An operator sets the blade gap of a shear with a handwheel and reads it on a fixed dial, which is yours to design. The gap runs from 0 to 0.80 mm while the wheel turns 320° clockwise. We want a mark every 0.05 mm, with zero at the top.

The dial lies on the flat front of a steel housing. Around the axis, a 38 mm boss turns through it. The wheel's hub, 61 mm across, starts 3 mm in front of the housing's face and carries the index line. Three screw counterbores in that face begin 51.5 mm from the axis and must stay open. Inside 47 mm radius the housing's wall is 5.7 mm thick and may be drilled through, but nothing may stand out behind it.

The dial carries no load, but it gets oil, scale and frequent wiping. A fitter must not be able to mount it turned. Yearly need: 500.

Steps of 0.05 mm up to 0.80 mm make 17 ticks. Over 320° they stand 20° apart, which is about 12 mm at the scale, so the index is easy to place. The marks carry no figures, so the operator counts from zero at the top.

The dial is 1.5 mm aluminium sheet, cut by laser and painted white. That thickness leaves 1.5 mm to the turning hub. The outside is 97 mm, 3 mm short of the screw counterbores, and the 40 mm bore clears the boss by 1 mm all round.

Ticks and ring are engraved as vee lines 1 mm wide and about 0.5 mm deep, because wiping would wear off a printed scale. The ticks start at 33 mm radius, 2.5 mm outside the hub, and end at the 75 mm ring.

Three 2.8 mm holes for drive rivets lie outside the ring at 41 mm radius. They are 140°, 100° and 120° apart, so the dial fits in one position only.

CAD program (CadQuery, mm):

```python
"""Dial."""

import math

import cadquery as cq

DIAL_D, DIAL_T, DIAL_BORE = 97, 1.5, 40
RING_D, TICK_L, LINE_W, LINE_DEPTH = 75, 4, 1, 0.48  # 90 degree vee lines
TICKS = 17
TICK_STEP = 20
TRAVEL = (TICKS - 1) * TICK_STEP
RIVET_HOLE = 2.8
RIVET_R, RIVET_ANGLES = 41, (60, 200, 300)  # unevenly spaced: the dial goes on one way only


def polar(radius, *angles):
    return [
        (radius * math.cos(math.radians(angle)), radius * math.sin(math.radians(angle)))
        for angle in angles
    ]


RIVETS = polar(RIVET_R, *RIVET_ANGLES)

ring = (
    cq.Workplane("XZ")
    .polyline(
        [
            ((RING_D - LINE_W) / 2, DIAL_T),
            (RING_D / 2, DIAL_T - LINE_W / 2),
            ((RING_D + LINE_W) / 2, DIAL_T),
        ]
    )
    .close()
    .revolve(360, (0, 0, 0), (0, 1, 0))
)

ticks = (
    cq.Workplane("XY", origin=(0, 0, DIAL_T))
    .polarArray((RING_D - TICK_L) / 2, 90, -TRAVEL, TICKS)
    .slot2D(TICK_L + LINE_W, LINE_W)
    .extrude(-LINE_DEPTH, taper=45)
)

dial = (
    cq.Workplane("XY")
    .circle(DIAL_D / 2)
    .circle(DIAL_BORE / 2)
    .pushPoints(RIVETS)
    .circle(RIVET_HOLE / 2)
    .extrude(DIAL_T)
    .cut(ring)
    .cut(ticks)
)

result = dial
```
